This toothed wheel takes the drive in the third of four stages of a steering servo and passes it to the pinion it is fixed on. Datum: the wheel's lower face, on its axis.

- Driven by a hardened pinion: 10 teeth, module 0.4, 20 degrees, profile shift +0.4, 9 mm away, teeth from z = -0.5 to 2.4. The ratio is 3.5:1.
- Carried by a ground spigot 4.53 mm across and 2.4 mm long, which must drive it without slip.
- Torque 0.79 N m at stall, in both directions, with shocks from the car's wheels.
- Speed up to 275 rpm, in grease.
- Neighbours: another gear's face at z = -0.4; a fixed face at z = 2.5; a shaft 6.9 mm across, 11 mm away.
- Build rate 20,000 servos a year, one wheel in each.

Ratio and centre distance fix 35 teeth at module 0.4. Shifted in by 0.4 to suit the pinion, they give a tip circle of 14.48 mm, which clears the neighbouring shaft by 0.3 mm.

At stall the teeth carry 0.79 / 7 mm = 113 N. Over a face of 2.4 mm that is 113 / (2.4 x 0.4) = 118 MPa before the form factor. Case-hardened 16MnCr5 takes this with shocks and resists wear against a hard pinion. The face fills the height between the neighbours, leaving 0.4 mm below and 0.1 mm above.

The wheel is a plain disc, turned and then hobbed straight through. It has no web or holes: solid metal round the bore keeps the press fit stiff. The bore is ground to 4.5 mm after hardening, 0.03 mm under the spigot, so that friction alone carries the torque. A small countersink at one end leads the spigot in.

The model, in build123d:

```python
"""Third wheel, drawn upside down: z = 0 is its upper face, and the countersink lies in its lower face, where the spigot enters."""

from math import acos, cos, pi, radians, sin, tan
from build123d import *

STAGES = [(0.3, 10, 44), (0.3, 13, 47), (0.4, 10, 35), (0.5, 11, 33)]  # module, pinion, wheel, from the motor on
WHEEL_FACE = [1, 1.4, 2.4, 4]
WHEEL_BORE = [3.3, 3.2, 4.5]
PRESSURE_ANGLE, SHIFT = 20, 0.4
BACKLASH = {0.3: 0.05, 0.4: 0.03, 0.5: 0.06}  # of a mesh by its module, half off each gear, before hardening and the output gear's plating
GEAR_CHAMFER = 0.1


def tip_diameter(module, teeth, shift):
    return module * (teeth + 2 + 2 * shift)


def tooth_outline(module, teeth, shift):
    """Involute teeth, 2.25 modules deep, one of them on +x."""
    pitch_r, tip_r = module * teeth / 2, tip_diameter(module, teeth, shift) / 2
    base_r, root_r = pitch_r * cos(radians(PRESSURE_ANGLE)), tip_r - 2.25 * module
    thickness = module * (pi / 2 + 2 * shift * tan(radians(PRESSURE_ANGLE))) - BACKLASH[module] / 2
    foot_r = root_r + 0.3 * module

    def involute(r):
        return tan(acos(base_r / r)) - acos(base_r / r)

    def flank(r, side):
        half_gap = pi / teeth - thickness / (2 * pitch_r) - involute(pitch_r) + involute(max(r, base_r))
        return r * cos(half_gap), side * r * sin(half_gap)

    radii = [foot_r + (tip_r + 0.1 * module - foot_r) * share for share in (0, 0.15, 0.35, 0.65, 1)]
    with BuildSketch() as gap:
        with BuildLine():
            for side in (-1, 1):
                Spline([flank(r, side) for r in radii])
            ThreePointArc(flank(foot_r, -1), (root_r, 0), flank(foot_r, 1))
            Polyline(flank(radii[-1], -1), (tip_r + module, 0), flank(radii[-1], 1))
        make_face()
    with BuildSketch() as outline:
        Circle(tip_r)
        with PolarLocations(0, teeth, start_angle=180 / teeth):
            add(gap.sketch, mode=Mode.SUBTRACT)
    return outline.sketch


stage = 2

module, _, teeth = STAGES[stage]
with BuildPart() as wheel:
    extrude(tooth_outline(module, teeth, -SHIFT), WHEEL_FACE[stage])
    with Locations((0, 0, WHEEL_FACE[stage])):
        CounterSinkHole(WHEEL_BORE[stage] / 2, WHEEL_BORE[stage] / 2 + GEAR_CHAMFER, counter_sink_angle=90)

result = wheel.part
```
